This is the level upper member of a lattice side that carries a drone's rotor mast out from its cage, and it runs between two upright posts of a welded aluminium frame, 50 and 40 mm in diameter, whose axes are 902 mm apart. Measured from the first post's axis, lattice diagonals meet it from below near 200, 530 and 770 mm, and a cross tube of 25 mm meets it from the side at 610 mm. The rotor's lift puts 2.8 kN of compression into it, and the blades shake its ends 58 times a second with up to 25 N·m of bending; 80 are needed a year.

Shaking sizes this member, not lift. At 58 cycles a second a weld soon passes millions of cycles, so I keep the alternating stress under 15 MPa.

A 30 × 5 round tube of 6061 has 2,127 mm³ of section modulus, so 25 N·m gives 12 MPa. The same tube with a 2 mm wall has 1,155 mm³ and would reach 22 MPa. The steady compression adds only 2.8 kN / 393 mm² = 7 MPa.

Round tube lets the diagonals and the cross tube meet it with simple notches. The chord itself is sawn to about 867 mm and notched at 50 mm diameter on one end and 40 mm on the other, so each end wraps its post and can be welded all round. It has no holes, which would start cracks. Paint follows welding.

The part in build123d (millimetres):

```python
"""Truss top chord."""

import math
from typing import NamedTuple
from build123d import *

def sin(angle):
    return math.sin(math.radians(angle))


def cos(angle):
    return math.cos(math.radians(angle))


class Tube(NamedTuple):
    d: float
    wall: float
    square: bool = False


X = Vector(1, 0, 0)
Z = Vector(0, 0, 1)
DOWN = (Align.CENTER, Align.CENTER, Align.MAX)
POST = Tube(50, 2)
TOP_CHORD = Tube(30, 5)
HEAD = Tube(40, 5)
CAGE_X = 375
CAGE_Y = 390
TOP = 700
MAST_X = 1240
HEAD_Y = 135
TRUSS_L = math.hypot(MAST_X - CAGE_X, CAGE_Y - HEAD_Y)


class Member(NamedTuple):
    """A straight tube from a to b. An end with a host (diameter, direction) is notched to that tube, whose axis passes through the end point.
    Holes are (distance along, axis, diameter, through both walls)."""
    tube: Tube
    a: tuple
    b: tuple
    hosts: tuple = (None, None)
    holes: tuple = ()
    up: tuple = (0, 0, 1)
    short: float = 0  # the notches' ears are sawn off this far from the ends, to clear a neighbour

    @property
    def length(self):
        return (Vector(self.b) - Vector(self.a)).length

    @property
    def plane(self):
        along = (Vector(self.b) - Vector(self.a)).normalized()
        return Plane(self.a, x_dir=along, z_dir=along.cross(Vector(self.up)).cross(along))

    @property
    def notches(self):
        """Each notch as (distance along, diameter, direction) in the piece's own frame."""
        own = self.plane
        return [(x, host[0], own.to_local_coords(own.origin + Vector(host[1]).normalized())) for x, host in zip((0, self.length), self.hosts) if host]

    @property
    def sawn(self):
        """Where the saw cuts: at the tips of the notches' ears, to the next half millimetre."""
        ends, r = [0, self.length], self.tube.d / 2
        rim = [Vector(0, cos(a), sin(a)) * (r / max(abs(cos(a)), abs(sin(a))) if self.tube.square else r) for a in range(0, 360, 15)]
        for x, d, axis in self.notches:
            u = (X * (-1 if x else 1)).cross(axis)
            meets = [(-u.dot(v) + math.sqrt(u.dot(v) ** 2 - u.dot(u) * (v.dot(v) - d * d / 4))) / u.dot(u) for v in (p.cross(axis) for p in rim)]
            back = max(math.ceil(2 * min(meets) + 1) / 2, self.short or -math.inf)
            ends[bool(x)] = x - back if x else back
        return ends


TRUSS_TOP = Member(TOP_CHORD, (0, 0, TOP), (TRUSS_L, 0, TOP), ((POST.d, Z), (HEAD.d, Z)))


def frame(origin, z=Z, x=None):
    """A place with its z axis, and its x axis if that matters."""
    return Location(Plane(origin, x_dir=x, z_dir=z))


def tube_section(tube, plane=Plane.YZ):
    with BuildSketch(plane) as section:
        for size, mode in ((tube.d, Mode.ADD), (tube.d - 2 * tube.wall, Mode.SUBTRACT)):
            Rectangle(size, size, mode=mode) if tube.square else Circle(size / 2, mode=mode)
    return section.sketch


def drill(places, d, depth):
    """Holes that go down from each place."""
    with Locations(*places):
        Cylinder(d / 2, depth, align=DOWN, mode=Mode.SUBTRACT)


member = TRUSS_TOP

start, end = member.sawn
with BuildPart() as part:
    extrude(tube_section(member.tube, Plane.YZ.offset(start)), amount=end - start)
    for x, d, axis in member.notches:
        with Locations(frame((x, 0, 0), axis)):
            Cylinder(d / 2, 200, mode=Mode.SUBTRACT)
    for x, axis, d, through in member.holes:
        drill([frame(X * x + axis * member.tube.d, axis)], d, member.tube.d * (1 + through))

result = part.part
```
